Design the link between an outrunner motor and a folding pusher propeller.

Datum is the motor's end face, 14 mm across, from which an M5 threaded shaft stands out 16 mm. The propeller hub has a 5.1 mm bore and is 9 mm thick. Its front face has a cross slot, 10.1 mm wide and 1.5 mm deep, by which it must be driven; the slot's floor has to lie 25 mm behind the datum. Behind the hub comes an M5 nut with 10 mm of thread.

Peak torque is 0.6 N m, thrust 18 N toward the motor, and speed up to 11,400 rpm, so it has to run true. A mechanic must be able to hold it while tightening. Yearly need: 60.

This is a round part with a thread at each end, so it is turned, then milled for two flats. I choose 7075-T6 because a slim M5 stud in aluminium needs the stronger alloy.

The foot is 14 mm across, to match the motor's face, and tapers to a 12 mm body. An M5 thread 18 mm deep takes the 16 mm shaft with room to spare, so the faces meet before the shaft bottoms. The core drill stops at 20 mm, which leaves 5 mm of solid metal before the hub's seat.

Two flats, 10 mm apart and 8 mm long, serve twice. Their last 1.5 mm sits in the hub's slot and drives it; the rest takes a spanner. At 0.6 N m each flat presses with about 136 N on 5 mm², or 27 MPa on average.

The M5 stud is 16 mm long. The hub uses 7.5 mm of it, and 8.5 mm is left for the nut.

CAD program (CadQuery, mm):

```python
"""Propeller adapter."""

import cadquery as cq

SIDES = (-1, 1)
ADAPTER_LONG = 25
ADAPTER_D = 12
ADAPTER_FLATS = 10
ADAPTER_STUD = 16

ADAPTER_TAP, ADAPTER_FLAT_LONG = 18, 8
ADAPTER_PROFILE = [(0, 0), (14, 0), (14, 2), (ADAPTER_D, 6), (ADAPTER_D, ADAPTER_LONG), (5, ADAPTER_LONG), (5, ADAPTER_LONG + ADAPTER_STUD - 0.6), (3.8, ADAPTER_LONG + ADAPTER_STUD), (0, ADAPTER_LONG + ADAPTER_STUD)]

# The half section of a round piece, from (diameter, z) corners.
adapter = (
    cq.Workplane("XZ")
    .polyline([(d / 2, z) for d, z in ADAPTER_PROFILE])
    .close()
    .revolve(360, (0, 0, 0), (0, 1, 0))
)
adapter = adapter.cut(cq.Workplane("XY").circle(5 / 2).extrude(ADAPTER_TAP))  # M5 on the motor's shaft
adapter = adapter.cut(cq.Workplane("XY").circle(4.2 / 2).extrude(ADAPTER_TAP + 2))

flats = (
    cq.Workplane("XY", origin=(0, 0, ADAPTER_LONG - ADAPTER_FLAT_LONG))
    .pushPoints([(side * (ADAPTER_FLATS / 2 + ADAPTER_D) / 2, 0) for side in SIDES])
    .rect(ADAPTER_D - ADAPTER_FLATS / 2, 14)
    .extrude(ADAPTER_FLAT_LONG)
)
adapter = adapter.cut(flats)  # flats for a spanner, which also drive the hub

result = adapter
```
